The motor of a rotary stage turns this shaft at up to 600 rpm and 0.18 N m, and its thread drives a bronze wheel of 180 teeth, module 0.3, 54 mm pitch diameter, 20 degrees pressure angle. The axes are 32 mm apart, the thread is right-hand, and the wheel must not be able to drive the shaft. Distances run from the mesh toward the motor: two 6 mm bore thrust bearings fill 23.5 to 33.5 mm and a sleeve reaches 39.9; a 6 mm bearing sits at -34.9 to -39.9. An M6 x 0.5 nut, 5.5 mm long, clamps each end's stack. A coupling with a 5 mm bore starts at 46.5 mm, and the motor's shaft ends at 55. Thrust is 93 N, or 300 N in a stall. The shop cannot grind threads. 400 a year.

The centre distance leaves a 10 mm pitch diameter for the worm. One start of module 0.3 then has a lead angle of 1.7 degrees, well under the friction angle, so the wheel cannot drive it.

A thread that cannot be ground must not be hardened after cutting, because quenching would distort it. The shaft is therefore turned from bar that is already 450 HB, and its flanks are polished and lapped with the wheel. Journals and stub are ground true to the thread.

The thread tapers off at both ends into 9 mm necks, just below its 9.25 mm root, so the tool runs out freely. The necks end in the bearings' shoulders. Grooves 5.2 mm in diameter give the threading tool and grinding wheel their run-out; 300 N puts only 14 MPa there. The 5 mm stub stops at 53 mm, 2 mm short of the motor's shaft.

The model, in FreeCAD:

```python
"""Worm shaft. The thread is finish-turned in bar that is already hard, then polished and lapped, not ground"""

import FreeCAD as App
import Part
from FreeCAD import Vector
from math import pi, radians, tan

EDGE = 0.3  # broken edge
LEAD_IN = 0.5
MODULE = 0.3
PRESSURE_ANGLE = 20
BACKLASH = 0.01  # taken off the worm's thread; the mesh is set to half of it at the tightest place of the turn
WORM_PITCH_D = 10
WORM_LEAD = pi * MODULE
WORM_TIP_D = WORM_PITCH_D + 2 * MODULE
WORM_ROOT_D = WORM_PITCH_D - 2.5 * MODULE
WORM_ROOT_W = WORM_LEAD / 2 + BACKLASH - 2.5 * MODULE * tan(radians(PRESSURE_ANGLE))
CARRIER_L = 77
WORM_BEARING_BORE = 6
WORM_BEARING_W = 5
WORM_FLANGE_T = 1.1
WORM_FLOAT = 0.3  # under its flange: it slides in its H7 seat as the carrier warms, and takes no thrust
WORM_BEARING_X = CARRIER_L / 2 + WORM_FLOAT + WORM_FLANGE_T  # outer face
THRUST_SEAT = 15
THRUST_X = CARRIER_L / 2 - THRUST_SEAT
WORM_L, WORM_TAPER = 18, 1
WORM_NECK_D = 9
WORM_SHOULDER_X = WORM_BEARING_X - WORM_BEARING_W  # at the far end
WORM_NUT_L = 5.5
WORM_END_X = WORM_BEARING_X + WORM_NUT_L
WORM_RELIEF_D, WORM_RELIEF_W = 5.2, 1
WORM_STUB_X = 53
SHAFT_D = 5


def chamfered(*corners):
    """A turned contour from its corners (diameter, z) or (diameter, z, chamfer), as points in the XZ plane."""
    points = [Vector(c[0] / 2, 0, c[1]) for c in corners]
    contour = []
    for k, (point, corner) in enumerate(zip(points, corners)):
        beside = (points[k - 1], points[(k + 1) % len(points)])
        contour += [point + (p - point).normalize() * corner[2] for p in beside] if len(corner) > 2 else [point]
    return contour


WORM_JOURNALS = ((-WORM_BEARING_X, -WORM_SHOULDER_X), (THRUST_X, WORM_BEARING_X))
WORM_RELIEFS = (-WORM_BEARING_X, -WORM_SHOULDER_X - WORM_RELIEF_W / 2, THRUST_X + WORM_RELIEF_W / 2, WORM_BEARING_X)
WORM_SECTION = chamfered(
    (0, -WORM_END_X), (WORM_BEARING_BORE, -WORM_END_X, LEAD_IN), (WORM_BEARING_BORE, WORM_JOURNALS[0][1]),
    (WORM_NECK_D, WORM_JOURNALS[0][1], LEAD_IN), (WORM_NECK_D, -WORM_L / 2 - WORM_TAPER), (WORM_TIP_D, -WORM_L / 2 + WORM_TAPER),
    (WORM_TIP_D, WORM_L / 2 - WORM_TAPER), (WORM_NECK_D, WORM_L / 2 + WORM_TAPER), (WORM_NECK_D, THRUST_X, LEAD_IN),
    (WORM_BEARING_BORE, THRUST_X), (WORM_BEARING_BORE, WORM_END_X - LEAD_IN), (SHAFT_D, WORM_END_X),
    (SHAFT_D, WORM_STUB_X, EDGE), (0, WORM_STUB_X))


def turned(section):
    """A section revolved about z."""
    face = Part.Face(Part.makePolygon(section + section[:1]))
    return face.revolve(Vector(0, 0, 0), Vector(0, 0, 1), 360)


WORM_PHASE = -WORM_LEAD / 4  # the groove crosses +x here, and faces the wheel at the worm's middle

rise = 2.5 * MODULE
flare = WORM_ROOT_W / 2 + rise * tan(radians(PRESSURE_ANGLE))
root = WORM_ROOT_D / 2
path = Part.Wire(Part.makeHelix(WORM_LEAD, WORM_LEAD, root))
profile = Part.makePolygon([
    Vector(root, 0, -WORM_ROOT_W / 2), Vector(root + rise, 0, -flare), Vector(root + rise, 0, flare),
    Vector(root, 0, WORM_ROOT_W / 2), Vector(root, 0, -WORM_ROOT_W / 2)])
groove = path.makePipeShell([profile], True, True)
turns = round(WORM_L / 2 / WORM_LEAD) + 1

worm = turned(WORM_SECTION)
for z in WORM_RELIEFS:  # run-outs for the thread tool and the grinding wheel
    inner, outer = WORM_RELIEF_D / 2, WORM_RELIEF_D / 2 + WORM_RELIEF_W
    low, high = z - WORM_RELIEF_W / 2, z + WORM_RELIEF_W / 2
    worm = worm.cut(turned([Vector(inner, 0, low), Vector(outer, 0, low), Vector(outer, 0, high), Vector(inner, 0, high)]))
worm = worm.removeSplitter()
for turn in range(-turns, turns):
    worm = worm.cut(groove.translated(Vector(0, 0, WORM_PHASE + turn * WORM_LEAD)))

result = worm
Part.show(result)
```
